- What it is for: setting the play between a pinion and its gear in a robot joint. The teeth are hardened and not ground, so every pair comes out a little different.
- It holds one bearing of the pinion's shaft: 52 mm outside, 15 mm wide. The shaft has one such bearing at each end.
- It sits in a pocket bored to 59.97 mm, 13 to 15.3 mm deep. The pocket may be bored slightly to one side of the shaft's line. Two of the four pockets are in iron housings and two in cast aluminium covers, and the robot works in rooms of up to 50 °C.
- The shaft must move up to 0.1 mm toward or away from the gear. The teeth have a pressure angle of 25 degrees.
- After setting, it must stay put under 17 kN on the bearing, in both directions, in oil.
- The fitter needs to see how it is set.
- 6,000 a year, four in each robot.

A ring whose bore is off centre moves the shaft when it is turned. I give it 0.15 mm of throw. Starting with the throw pointing sideways, about 42 degrees of turn shifts the shaft by 0.1 mm, and that changes the play by 2 x 0.1 x tan 25° = 0.09 mm. Once pressed in, the sleeve can't be turned. So the play is measured first with loose dummies that turn, and both sleeves of a shaft are then pressed in at the angle found.

The outside is 60 mm, a 0.03 mm press in the pocket. That press closes the bore by 0.01 to 0.02 mm, so the bore is made 51.99 mm, and grips the bearing by 0.02 to 0.03 mm once the sleeve is in. A bore of 51.97 mm would grip it by 0.04 to 0.05 mm. With the shaft's own 0.02 mm press in the inner ring, this could use up all the normal clearance of an NJ205, which is 0.020 to 0.045 mm. Even at 51.99 mm the two presses take about 0.03 mm of it, so I ask for the bearing to be ordered with C3 clearance, 0.035 to 0.060 mm. Between outside and bore the wall is 3.9 mm at its thinnest and 4.2 at its thickest. No screw is needed to lock it: 17 kN at a 0.15 mm lever tries to turn it with only 2.6 N m, and the press holds far more while it is cool. In the aluminium covers the press fades with heat: on 60 mm, aluminium outgrows steel by 0.0006 mm per degree, so the 0.03 mm is gone at 50 degrees above the workshop, which a gearbox in a hot room can reach. So the two sleeves there are pressed in with retaining compound, on degreased faces, and it cures before any oil goes in. With the press gone it has those 2.6 N m to hold, and a bond of only 1 MPa over 13 mm of pocket holds 70.

It is turned from C45 tube. The outside is ground first, then the bore in an eccentric collet, because the throw has to be accurate. A small drilled mark, 1.5 mm across, shows the thick side.

The part in FreeCAD (millimetres):

```python
"""Eccentric sleeve."""

import FreeCAD as App
import Part
from FreeCAD import Vector

LEAD_IN = 0.8

# cylindrical roller bearing NJ205 C3, 25 x 52 x 15
SHAFT_BEARING = dict(outside=52, width=15)
# The bore that holds a bearing's outer ring, N7.
seat = SHAFT_BEARING["outside"] - 0.03
# Pressed into its pocket, which closes its bore by up to 0.02; in the aluminium covers with retaining compound too
ECCENTRIC = dict(outside=60, throw=0.15, closing=0.02)
ECCENTRIC_MARK = dict(at=Vector(-28, 0, 0), d=1.5, depth=2)  # on its thick side

width = SHAFT_BEARING["width"]
outer = ECCENTRIC["outside"] / 2
inner = (SHAFT_BEARING["outside"] - 0.5) / 2
chamfer = 0.5

# The turned profile, with the lead chamfers of its bore
profile = Part.makePolygon([
    Vector(outer - chamfer, 0, 0),
    Vector(outer, 0, chamfer),
    Vector(outer, 0, width - chamfer),
    Vector(outer - chamfer, 0, width),
    Vector(inner + LEAD_IN, 0, width),
    Vector(inner, 0, width - LEAD_IN),
    Vector(inner, 0, LEAD_IN),
    Vector(inner + LEAD_IN, 0, 0),
    Vector(outer - chamfer, 0, 0),
])
sleeve = Part.Face(profile).revolve(Vector(0, 0, 0), Vector(0, 0, 1), 360)

# The eccentric bore
bore = Part.makeCylinder((seat + ECCENTRIC["closing"]) / 2, width + 2, Vector(ECCENTRIC["throw"], 0, -1))
sleeve = sleeve.cut(bore)

# The mark, a drilled hole with a conical floor
at, d, depth = ECCENTRIC_MARK["at"], ECCENTRIC_MARK["d"], ECCENTRIC_MARK["depth"]
mark = Part.makeCylinder(d / 2, depth, at).fuse(
    Part.makeCone(d / 2, 0, 0.3 * d, at + Vector(0, 0, depth))
)
sleeve = sleeve.cut(mark)

result = sleeve
Part.show(result)
```
